A drone's 10 L spray tank is filled through a neck on its nose, many times a day, by someone in wet gloves. The cap for it must suit these neighbours:

- Neck: 68 mm outside, 18 mm high, with 1.3 turns of right-hand thread, pitch 6 mm, standing 2.5 mm out. The thread is 3.4 mm wide at its root, with flanks at 15°, and its upper end is centred 3 mm below the rim.
- Gasket: a flat foam ring, 3 mm thick, to be squeezed to 2 mm on the neck's rim.
- Vent valve: snaps into an 8 mm hole in a 3.5 mm thick wall, in the middle, and lets air in as the tank empties.
- A ridge on the tank starts 45 mm from the neck's axis, beside the cap's rim.

It meets concentrated crop chemicals, sun and -20 to 50 °C. 2,000 a year.

Polypropylene resists the chemicals and moulds well; how it takes a drop at -20 °C is to be tested. The plain grade turns brittle in the sun, so the caps need a UV-stabilised one, in black. An unscrewing core is a lot of tool for 2,000 caps a year, so the cap is moulded with a plain bore and its thread is cut on a lathe.

The bore is 69 mm, 0.5 mm clear of the neck all round, and the thread has 0.5 mm of play, so that grit doesn't jam it. Both ends of the thread are chamfered down to its root, which leaves no thin fin at the start. A relief behind it gives the tool room to run out.

Sixteen lobes give wet gloves a hold. They reach 81 mm across, which clears the ridge by over 4 mm.

The top is 2.5 mm thick, with a low boss in the middle that makes 3.5 mm for the vent. The mould is gated there, and drilling the 8 mm hole removes the gate's mark. Three low ribs lie on top.

The model, in build123d:

```python
"""Filler cap."""

import math
from build123d import *

DRAFT = 1.0
LEAD_IN = 0.6  # the chamfer in the mouth of the moulded bore
FILLER_D, CAP_D = 68, 81
NECK_H = 18
NECK_PITCH = 6
NECK_DEPTH = 2.5
NECK_FLANK = 15
NECK_PLAY = 0.5
NECK_THREAD_END = -5
NECK_START = 20


def slope(degrees):
    return math.tan(math.radians(degrees))


def oblong(x0, x1, y0, y1):
    return [(x1, y0), (x1, y1), (x0, y1), (x0, y0)]


def profile(points, r=0, z=0):
    face = Face(Wire.make_polygon([(x, y, z) for x, y in points]))
    return face.fillet_2d(r, face.vertices()) if r else face


def slab(points, z0, z1, r=0):
    return Solid.extrude(profile(points, r, z0), (0, 0, z1 - z0))


def drafted(points, z0, z1, r=0, draft=DRAFT):
    """An outline at z0 that narrows toward z1."""
    prism = slab(points, z0, z1, r)
    return prism.draft([f for f in prism.faces() if abs(f.normal_at().Z) < 0.5], Plane((0, 0, z0), z_dir=(0, 0, z1 - z0)), draft)


def boss(at, z0, z1, d, draft=DRAFT):
    """A drafted post or core pin from its root z0 to its tip z1, d across at the tip."""
    h = abs(z1 - z0)
    return Solid.make_cone(d / 2 + h * slope(draft), d / 2, h, Plane((*at, z0), x_dir=(0.8, 0.6, 0), z_dir=(0, 0, z1 - z0)))


def rod(a, b, d):
    way = Vector(b) - Vector(a)
    return Solid.make_cylinder(d / 2, way.length, Plane(a, z_dir=way))


def turned(points):
    """A profile of (radius, z) revolved about Z."""
    return Solid.revolve(Face(Wire.make_polygon([(r, 0, z) for r, z in points])), 360, Axis.Z)


def hole(at, along, d, depth, pitch=0, floor=0, reamed=False, sunk=0):
    """A hole that is drilled after moulding, casting or sawing, then tapped if it has a pitch, or reamed, and countersunk so deep. At the depth floor the drill's cone leaves a shoulder."""
    return {"at": at, "along": along, "d": d, "depth": depth, "pitch": pitch, "floor": floor, "reamed": reamed, "sunk": sunk, "drill": round(d - pitch, 1) if pitch else round(d - 0.35 * reamed, 2)}


def mouth(d, deep=LEAD_IN):
    """The chamfer of a bore that runs along +z."""
    return turned([(0, 0), (d / 2 + deep, 0), (d / 2 - deep, 2 * deep), (0, 2 * deep)])


def drilled(holes):
    bores = [rod(Vector(h["at"]) - Vector(h["along"]), Vector(h["at"]) + Vector(h["along"]) * h["depth"], h["d"]) for h in holes]
    for h in holes:
        if h["floor"]:
            r, z = h["drill"] / 2, h["floor"]
            bores.append(Plane(h["at"], z_dir=h["along"]).location * turned([(0, 0), (r, 0), (r, z), (0, z + r * slope(31))]))
        if h["sunk"]:
            bores.append(Plane(h["at"], z_dir=h["along"]).location * mouth(h["d"], h["sunk"]))
    return bores


DOWN = (0, 0, -1)
CUT = Mode.SUBTRACT
O = (0, 0)


def ridge(neck, turns, play=0):
    """A neck's right-hand thread, turn by turn. With play it is the groove in the cap, which bears on the thread's lower flank."""
    r, lean = neck / 2, slope(NECK_FLANK)
    half = (NECK_PITCH - NECK_PLAY) / 4 + NECK_DEPTH / 2 * lean
    low, high = -0.5, NECK_DEPTH + play
    section = [(r + low, low * lean - half), (r + high, high * lean - half), (r + high, half - high * lean + play), (r + low, half - low * lean + play)]
    tooth, starts = Face(Wire.make_polygon([(x, 0, z) for x, z in section])), [*range(1, math.ceil(turns)), turns]
    return [Pos(0, 0, NECK_THREAD_END - start * NECK_PITCH) * Rot(0, 0, NECK_START - 360 * (start % 1))
            * Solid.sweep(tooth, Edge.make_helix(NECK_PITCH, (start - k) * NECK_PITCH, r), is_frenet=True) for k, start in enumerate(starts)]


CAP_WALL = 2.5
VENT_D = 8
CAP_RELIEF, THREAD_CHAMFER = (-6.2, -1.2), 40  # where the threading tool runs out; the thread is chamfered to its root at both ends, so that it starts without a fin


def screw_cap(neck, outside, lobes):
    """A cap with grip lobes and a plain bore; its seat for the gasket lies at z = 0."""
    bore = neck / 2 + NECK_PLAY
    r = bore + NECK_DEPTH
    with BuildPart() as cap:
        add(boss(O, -NECK_H, CAP_WALL, 2 * (r + 2)))
        fillet(faces().sort_by(Axis.Z)[-1].edges(), 1.5)
        with PolarLocations(r + 1, lobes):
            add(drafted([(-0.6, -r / 6), (outside / 2 - r - 1, -r / 12), (outside / 2 - r - 1, r / 12), (-0.6, r / 6)], -NECK_H, CAP_WALL - 0.8))
        add(turned([(0, 0), (bore - 0.1, 0), (bore + 0.1, LEAD_IN - NECK_H), (bore + 0.1 + LEAD_IN, -NECK_H), (0, -NECK_H)]), mode=CUT)
    return cap.part


def thread_ends(neck):
    """The chamfer in a cap's mouth, and the chamfer and relief behind its thread, as (radius, z) from the rim inward."""
    near, far = CAP_RELIEF
    clear, root = neck / 2, neck / 2 + NECK_DEPTH + NECK_PLAY + 0.1
    run = (root - clear) * slope(THREAD_CHAMFER)
    return [(root, -NECK_H), (clear, run - NECK_H), (clear, near - run), (root, near), (root, far)]


def filler_cap_moulding():
    with BuildPart() as cap:
        add(screw_cap(FILLER_D, CAP_D, 16))
        add(boss(O, CAP_WALL, CAP_WALL + 1, 22, 20))
        with PolarLocations(0, 3, 90):
            add(drafted(oblong(8, 33, -1.2, 1.2), CAP_WALL, CAP_WALL + 0.8, 0, 20))
    return cap.part


FILLER_CAP_HOLES = [hole((0, 0, CAP_WALL + 1), DOWN, VENT_D, CAP_WALL + 4)]  # drilling takes the sprue's root out
moulding = filler_cap_moulding()
neck = FILLER_D
holes = FILLER_CAP_HOLES

with BuildPart() as cap:
    add(moulding)
    add(turned([(0, -NECK_H), *thread_ends(neck), (0, CAP_RELIEF[1])]), mode=CUT)
    for cutter in [*ridge(neck, NECK_H // NECK_PITCH, NECK_PLAY), *drilled(holes)]:
        add(cutter, mode=CUT)

result = cap.part
```
